If a robot's elbow runs away, the second arm must be caught by one of two urethane buffers. This part carries them on top of the first arm. Datum: shoulder axis, the arm's flat top at z = 0, x toward the elbow axis at x 225.
- Buffers: 16 mm across, 20 long, M6 stud 8 long. Each must stand square to the flank it meets.
- At the moment of contact the flank's face passes through (101.5, ±35.9), and its normal lies 55.4° from x.
- That flank is within 2° of upright from z 4 to 20, rounded below and wider above.
- Force: 3.5 kN along one buffer at a time.
- Below the top face, a solid aluminium rib at least 26 mm wide runs along the centreline and can take threads.
- Yearly need 1,000, for dry indoor use.

The buffers are 20 mm long, so their feet lie 20 mm back from the flank, at (90.2, ±19.5). Two faces at that angle turn a plain block into a house shape. I mill it from 6061: two set-ups for the outline and holes, and a jig for the slanted M6 threads. A casting die would not pay for such a small block.

The buffers sit at z 11, which puts them between 3 and 19, almost wholly on the upright part of the flank. The block is 20 mm high, so it ends where the flank starts to widen.

Two M8 screws at x 72 and 98 go down into the rib. They are of class 10.9, and at about 20 kN each, friction holds 20 × 0.15 = 3 kN at each screw. The 3.5 kN passes 6.8 mm beside the middle of the pair, so the screw at x 72 bears the most: half the force, 1.75 kN, and 3.5 × 6.8 / 26 = 0.9 kN from the twist, which at their angle make 2.6 kN. The block stays put, with little to spare. Their heads are sunk 11 mm. The M6 threads are 10 mm deep, 2 more than the studs. Corners are rounded 2 mm and the top edge is chamfered.

The model, in FreeCAD:

```python
"""Elbow stop."""

import math
import FreeCAD as App
import Part
from FreeCAD import Vector

PITCH = {3: 0.5, 4: 0.7, 5: 0.8, 6: 1, 8: 1.25}  # ISO 261 coarse threads
CLEAR = {3: 3.4, 4: 4.5, 5: 5.5, 6: 6.6, 8: 9}  # ISO 273 clearance holes
LEAD_IN = 0.5  # chamfer of the top edge
RUN_OUT = 3  # pitches that the core goes past a blind thread

ARM_1_LENGTH, ARM_2_LENGTH = 225, 175
ELBOW_RANGE = 145
ELBOW_BUFFER_LENGTH, ELBOW_BUFFER_THREAD, ELBOW_BUFFER_STUD = 20, 6, 8  # takes 19 J; arm 2 brings 16 J
ARM_2_HALF = 45
ARM_2_NOSE = 40
ARM_2_LEAN = math.degrees(math.asin((ARM_2_HALF - ARM_2_NOSE) / ARM_2_LENGTH))  # of each flank
FRAME_STEPS = [(0, -5), (18, -4.4), (26, 0.4), (34, 0.1)]  # arm 2's flank: height above its underside, which is 2 above arm 1's top, and growth
ELBOW_STOP_ENDS, ELBOW_STOP_HALF, ELBOW_STOP_HEIGHT, ELBOW_STOP_CORNER = (62, 110), 26, 20, 2
ELBOW_STOP_ANGLE, ELBOW_STOP_RADIUS, ELBOW_STOP_Z = ELBOW_RANGE + 2, 122, 11
ELBOW_STOP_FACE = ARM_2_HALF + FRAME_STEPS[1][1] + ELBOW_BUFFER_LENGTH

# Each buffer tap: its place on the face, and the way out of the face
ELBOW_BUFFER_TAPS = []
for side in (1, -1):
    turn = App.Placement(Vector(ARM_1_LENGTH, 0, 0), App.Rotation(Vector(0, 0, 1), side * (ELBOW_STOP_ANGLE - ARM_2_LEAN)))
    spot = turn.multVec(Vector(ELBOW_STOP_RADIUS, side * ELBOW_STOP_FACE, ELBOW_STOP_Z))
    out = turn.Rotation.multVec(Vector(0, -side, 0))
    ELBOW_BUFFER_TAPS.append((spot, out))


def elbow_stop_outline():
    back, nose = ELBOW_STOP_ENDS
    half = ELBOW_STOP_HALF
    # The buffer faces cut off both corners at the nose
    spot, out = ELBOW_BUFFER_TAPS[0]
    x = spot.x - (half - spot.y) * out.y / out.x
    y = spot.y - (nose - spot.x) * out.x / out.y
    corners = [(back, -half), (x, -half), (nose, -y), (nose, y), (x, half), (back, half)]
    points = [Vector(u, v, 0) for u, v in corners]
    return Part.Face(Part.makePolygon(points + points[:1]))


stop = elbow_stop_outline().extrude(Vector(0, 0, ELBOW_STOP_HEIGHT))
upright = [e for e in stop.Edges if abs(e.CenterOfMass.z - ELBOW_STOP_HEIGHT / 2) < 1e-4]
stop = stop.makeFillet(ELBOW_STOP_CORNER, upright)
top = [e for e in stop.Edges if abs(e.CenterOfMass.z - ELBOW_STOP_HEIGHT) < 1e-4]
stop = stop.makeChamfer(LEAD_IN, top)

holes = []
for x in (72, 98):
    face = Vector(x, 0, ELBOW_STOP_HEIGHT)
    holes.append(Part.makeCylinder(CLEAR[8] / 2, ELBOW_STOP_HEIGHT, face, Vector(0, 0, -1)))
    holes.append(Part.makeCylinder(14 / 2, 11, face, Vector(0, 0, -1)))

# A blind thread is drilled deeper by its run-out.
pitch = PITCH[ELBOW_BUFFER_THREAD]
depth = ELBOW_BUFFER_STUD + 2
for spot, out in ELBOW_BUFFER_TAPS:
    holes.append(Part.makeCylinder(ELBOW_BUFFER_THREAD / 2, depth, spot, -out))
    holes.append(Part.makeCylinder((ELBOW_BUFFER_THREAD - pitch) / 2, depth + RUN_OUT * pitch, spot, -out))

for hole in holes:
    stop = stop.cut(hole)

result = stop.removeSplitter()
Part.show(result)
```
